In an oven door a hot glass pane, 348 mm wide and 12 mm thick, floats on sprung guides. Along its top and bottom edges it sits in a carrier that grips it from the front. Your part closes that grip from behind; 2,000 a year.

Datum: the middle of the pane's edge. A soft channel covers the edge and 7 mm of the glass. It is 16 mm thick free and must be squeezed to 15.4. M4 screws join your part to the carrier, 15 mm outside the edge, at the middle and 110 mm to each side. The carrier is 320 mm long; the flange that takes the screws ends 27 mm outside the edge, and its back face lies 7.7 mm behind the datum.

On the same line, 145 mm to each side, 8 mm guide shoulders pass through. Their 13 mm heads catch your part when the door opens, with 22 N of spring force on each. The pane must be free to tilt a little. The door gasket touches the glass from 16 mm inside the edge.

This is a flat clamp beside hot glass, so a laser-cut strip of stainless 304 is enough: it needs no coating and no bend. At 2 mm it is stiff enough for a 0.6 mm squeeze of soft rubber between screws 110 mm apart.

The strip is 320 mm long and 34 mm wide. It covers exactly the channel's 7 mm of glass, which leaves 9 mm bare before the gasket's lip, and runs 27 mm outward, so the screw line at 15 mm has metal on both sides.

The guide holes are 9.6 mm for an 8 mm shoulder. The 0.8 mm of play all round lets the pane tilt and settle on its gasket. The 13 mm heads still overlap the hole's edge by 1.7 mm when centred, so they catch the strip safely. Three 4.5 mm holes take the screws, and the corners are rounded to 2 mm.

The model, in build123d:

```python
"""Clamp strip."""

from build123d import *

FRAME_T = 2
CLEAR = {3.5: 4, 4: 4.5, 5: 5.5, 6: 6.6, 8: 9, 10: 10.5}
GLASS_H = 340
EDGE_LAP = 7
EDGE_GRIP = 15.4
CARRIER_L, CARRIER_W, CARRIER_SCREWS = 320, 27, (-110, 0, 110)
GUIDE_X = 145
GUIDE_Z = 185
GUIDE_HOLE = 9.6
SIDES = (-1, 1)
CARRIER_LINE = GUIDE_Z - GLASS_H / 2

with BuildPart() as strip:
    with BuildSketch(Plane.XY.offset(-EDGE_GRIP / 2)):
        with Locations((0, (CARRIER_W - EDGE_LAP) / 2)):
            RectangleRounded(CARRIER_L, CARRIER_W + EDGE_LAP, 2)
        with Locations(*[(s * GUIDE_X, CARRIER_LINE) for s in SIDES]):
            Circle(GUIDE_HOLE / 2, mode=Mode.SUBTRACT)
        with Locations(*[(x, CARRIER_LINE) for x in CARRIER_SCREWS]):
            Circle(CLEAR[4] / 2, mode=Mode.SUBTRACT)
    extrude(amount=-FRAME_T)

result = strip.part
```
